All control gear of the machine sits on one plate, wired on the bench and then put into the control column through its door opening, 646 mm wide and 655 high. The opening starts 42 mm above the column's underside. A cable window in the wall behind ends 128 mm above the column's underside and must stay free.

To be carried, about 8 kg in all:
- five stepper drivers, 52 wide and 151 high, each on two M4 screws 140 apart; they need air between them
- two 35 mm DIN rails, 470 long, holes 450 apart, with modules up to 90 high on one and 125 on the other
- a circuit board 160 x 100 on six M3 standoffs, 75 apart along and 90 across
- an M4 earth stud with good contact to the plate

Devices are changed from the front only. 60 a year.

A plate of 530 x 540 mm passes the door opening with over 100 mm to spare each way, and can hang clear above the cable window. It is galvanised sheet, 1.9 mm thick, laser-cut and left unpainted, so the earth stud meets bare zinc.

Measured from the lower edge, the rails lie at 75 and 250 mm and the drivers' middles at 440. That leaves 67 mm between the two rows of modules and 52 mm under the drivers for wiring. The drivers stand at 62 mm pitch, which gives each a 10 mm air gap. The board takes the corner beside them.

Nobody can reach behind the plate, so every device thread is a self-clinching nut: fourteen 5.4 mm holes for M4 and six 4.2 mm holes for M3. Four 6.6 mm holes, 15 mm in from the edges, take M6 screws into spacers on the column's wall. Those spacers give the nuts their room.

The model, in CadQuery:

```python
"""Gear plate. Heights (z) count from the column's underside: the plate's lower edge is at z = 150, its back at x = 0."""

import cadquery as cq


def grid(us, vs):
    return [(u, v) for u in us for v in vs]


def pair(half, middle=0):
    return (middle - half, middle + half)


def row(first, pitch, count):
    return [first + k * pitch for k in range(count)]


def shifted(places, by):
    return [(u + by[0], v + by[1]) for u, v in places]


SKIN = 1.9
CLEAR = {3: 3.4, 4: 4.5, 5: 5.5, 6: 6.6, 8: 9, 10: 11}
CLINCH_HOLE = {3: 4.2, 4: 5.4, 6: 8.7}  # self-clinching nuts, for threads in sheet
CAB_D = 650
GEAR_Y = (60, 590)
GEAR_Z = (150, 690)
GEAR_SCREWS = grid((GEAR_Y[0] + 15, GEAR_Y[1] - 15), (GEAR_Z[0] + 15, GEAR_Z[1] - 15))
DRIVER_Y, DRIVER_Z, DRIVER_HOLES = row(125, 62, 5), 590, 70
DIN_Z = (225, 400)
DIN_SCREW_Y = pair(225, CAB_D / 2)
BOARD_AT = (500, 590)
BOARD_HOLES = grid(row(-75, 75, 3), pair(45))
EARTH_AT = (110, 170)

DRIVER_SCREWS = grid(DRIVER_Y, pair(DRIVER_HOLES, DRIVER_Z))

plate = (
    cq.Workplane("YZ")
    .moveTo(sum(GEAR_Y) / 2, sum(GEAR_Z) / 2)
    .rect(GEAR_Y[1] - GEAR_Y[0], GEAR_Z[1] - GEAR_Z[0])
    .extrude(SKIN)
    .edges("|X")
    .fillet(4)
    .pushPoints(GEAR_SCREWS)
    .circle(CLEAR[6] / 2)
    .cutBlind(SKIN)
    .pushPoints([EARTH_AT])
    .circle(CLEAR[4] / 2)
    .cutBlind(SKIN)
    .pushPoints(DRIVER_SCREWS + grid(DIN_SCREW_Y, DIN_Z))
    .circle(CLINCH_HOLE[4] / 2)
    .cutBlind(SKIN)
    .pushPoints(shifted(BOARD_HOLES, BOARD_AT))
    .circle(CLINCH_HOLE[3] / 2)
    .cutBlind(SKIN)
)

result = plate
```
